Close the back of a robot joint drive, hold its sensor and cool its circuit board. Depths run backward from the motor housing's rear face, angles anticlockwise as seen from it.

- Housing: 66 mm across, with a 55.96 mm rim 1.5 mm high; four M2.5 threads on a 61 mm circle, the first at 45°.
- Brake: 54 mm across, to 12 mm.
- Two code rings: 29 mm across, from 12.5 to 23 mm.
- Cable tube: 15 mm, turning slowly, ends at 27.5 mm and needs a 15 × 21 × 4 mm bearing there.
- Read head: 10.5 mm tall, at 180°, 0.5 mm off the rings; two M2 screws from behind, 12 mm apart, on a line 17.5 mm off the axis.
- Leads: motor at 15°, 24 mm out; brake and sensor at 180°.
- Board: 56 mm, M2.5 holes on a 46 mm circle at 80°, 150°, 210° and 328°; sheds 4 W through a 10 × 15 × 1.5 mm pad.

The drive enters through a 67.4 mm hole. Each arm has two: 600 a year.

Bearing, sensor and rim must share one axis, so I turn the cap from 6061, which also carries heat, and mill the board's bosses and the lead notches afterwards.

The front is a 66 mm skirt with a 56 mm bore that locates on the housing's rim and clears the brake by 1 mm. Its 5 mm wall takes the four long screws. Behind the brake the cap steps down to 52 mm outside and 41 mm inside. That bore backs the read head and so sets its air gap.

The floor is 4.8 mm thick: 4 mm for the tube's bearing and a 0.8 mm lip behind it. The M2 heads sink into the floor, with 2.6 mm left under them.

The board stands on four bosses 1.2 mm high, which squeeze the 1.5 mm pad. At 6 W/mK it drops 4 × 0.0012 / (6 × 0.00015) = 5.3 K. The bosses' threads run on into the 5.5 mm wall. Two 6 mm notches let the leads out.

The model, in CadQuery:

```python
"""End cap 17. The motor housing's rear face lies at z = -24.5, and depths run toward -z."""

import math
import cadquery as cq

PITCH = {2.5: 0.45}
CLEAR = {2: 2.4, 2.5: 2.9}
COUNTERBORE = {2: 4.3}
RUN_OUT = 3  # pitches of drilled hole under a blind thread
PRESS = 0.02
CAP_SCREWS = (45, 135, 225, 315)
LEAD_ANGLE, SLOT_ANGLE, NOTCH = 15, 180, 6  # where the motor's leads leave, and those of brake and encoder; width of their notches
LIP = 0.8
RING_W = 5
RING_GAP = 0.5
TUBE_BEARING_WIDTH = 4
READER_SCREWS, READER_GRIP = 12, 2.6  # pitch of the read head's screws, and the cap's floor under them
POST_PCD, POST_BOSS, BOARD_SCREWS, POSTS = 46, 6, (32, 280), (150, 210)  # two screws and two standoffs hold a board on its cap; their angles are seen from behind
PAD_GAP = 1.2


class Board:
    def __init__(self, dome, dome_bore):
        self.dome, self.dome_bore = dome, dome_bore


SMALL_BOARD = Board(52, 41)


class Drive:
    """One size of joint drive. Heights run along its axis from the seat in its link toward the output."""

    def __init__(self, gear, winding, bearing, brake, tube_bearing, board):
        self.pcd, self.screw = gear
        self.winding = winding
        self.stem, self.width = bearing
        self.brake, brake_length = brake
        self.tube_bearing, self.board = tube_bearing, board
        # diameters
        self.sleeve = self.pcd - 2 * self.screw - 1
        self.cup, self.cap_pilot, self.cap_pcd = self.sleeve - 1, self.brake + 2, self.sleeve - 6
        self.ring, self.lead_r = self.stem + 9, self.brake / 2 - 3
        # gear side
        self.foot = 2 * self.screw
        # motor side
        self.coil_top = self.foot - 2
        self.floor = self.coil_top - self.winding - 1.5
        self.rear_z = self.floor - self.width
        self.back = self.rear_z - 1
        self.brake_z = self.back - brake_length
        # encoders and cap
        self.output_ring_z = self.brake_z - 2 * (RING_GAP + RING_W)
        self.cap_floor = self.output_ring_z - RING_GAP
        self.tube_end = self.cap_floor - TUBE_BEARING_WIDTH
        self.cap_shoulder, self.cap_z = self.brake_z - 3, self.tube_end - LIP


D17 = Drive((74, 3), 19, (20, 7), (54, 12), 21, SMALL_BOARD)


def polar(radius, angle):
    return cq.Vector(radius * math.cos(math.radians(angle)), radius * math.sin(math.radians(angle)), 0)


def circle_of(pcd, angles):
    return [polar(pcd / 2, angle) for angle in angles]


CAP_THREAD = 6
CAP_CHAMFER = 0.3


def cap_profile(d):
    """The cap covers brake and encoders. It carries the tube's bearing and the read head, and leads the board's heat into the motor housing."""
    cup, pilot, dome, bore, seat = d.cup / 2, d.cap_pilot / 2, d.board.dome / 2, d.board.dome_bore / 2, (d.tube_bearing + PRESS) / 2
    c = CAP_CHAMFER
    return [
        (seat - 1, d.cap_z), (dome, d.cap_z), (dome, d.cap_shoulder),
        (cup - c, d.cap_shoulder), (cup, d.cap_shoulder + c),
        (cup, d.back - c), (cup - c, d.back),
        (pilot + c, d.back), (pilot, d.back - c),
        (pilot, d.brake_z - 0.5), (bore, d.brake_z - 0.5), (bore, d.cap_floor),
        (seat + c, d.cap_floor), (seat, d.cap_floor - c),
        (seat, d.tube_end), (seat - 1, d.tube_end),
    ]


def cap_notches(d):
    """Ways for the leads: the angle of each, and the radius of its round end's centre."""
    return (LEAD_ANGLE, max(d.lead_r, d.board.dome_bore / 2 + 2)), (SLOT_ANGLE, d.ring / 2 + 4.5)


def reader_holes(d):
    return [polar(d.ring / 2 + 3, SLOT_ANGLE) + polar(side * READER_SCREWS / 2, SLOT_ANGLE + 90) for side in (-1, 1)]


d = D17

back = cq.Workplane(cq.Plane(origin=(0, 0, d.cap_z), xDir=(1, 0, 0), normal=(0, 0, -1)))
posts = circle_of(POST_PCD, BOARD_SCREWS + POSTS)

cap = cq.Workplane("XZ").polyline(cap_profile(d)).close().revolve(360, (0, 0, 0), (0, 1, 0))

# the board lies on four bosses
cap = cap.copyWorkplane(back).pushPoints(posts).circle(POST_BOSS / 2).extrude(PAD_GAP)

# blind threads, with the tap drill's run-out under them
cap = (
    cap.copyWorkplane(back.workplane(offset=PAD_GAP))
    .pushPoints(posts)
    .hole(2.5, CAP_THREAD)
    .pushPoints(posts)
    .hole(2.5 - PITCH[2.5], CAP_THREAD + RUN_OUT * PITCH[2.5])
)

cap = (
    cap.copyWorkplane(cq.Workplane("XY", origin=(0, 0, d.back)))
    .pushPoints(circle_of(d.cap_pcd, CAP_SCREWS))
    .hole(CLEAR[2.5], d.back - d.cap_shoulder)
)

cap = (
    cap.copyWorkplane(back)
    .pushPoints(reader_holes(d))
    .cboreHole(CLEAR[2], COUNTERBORE[2], d.cap_floor - READER_GRIP - d.cap_z, d.cap_floor - d.cap_z)
)

for angle, radius in cap_notches(d):
    notch = (
        cq.Workplane("XY", origin=(0, 0, d.brake_z))
        .transformed(rotate=(0, 0, angle))
        .center(radius + 20, 0)
        .slot2D(40 + NOTCH, NOTCH)
        .extrude(d.cap_z - d.brake_z)
    )
    cap = cap.cut(notch)

result = cap
```
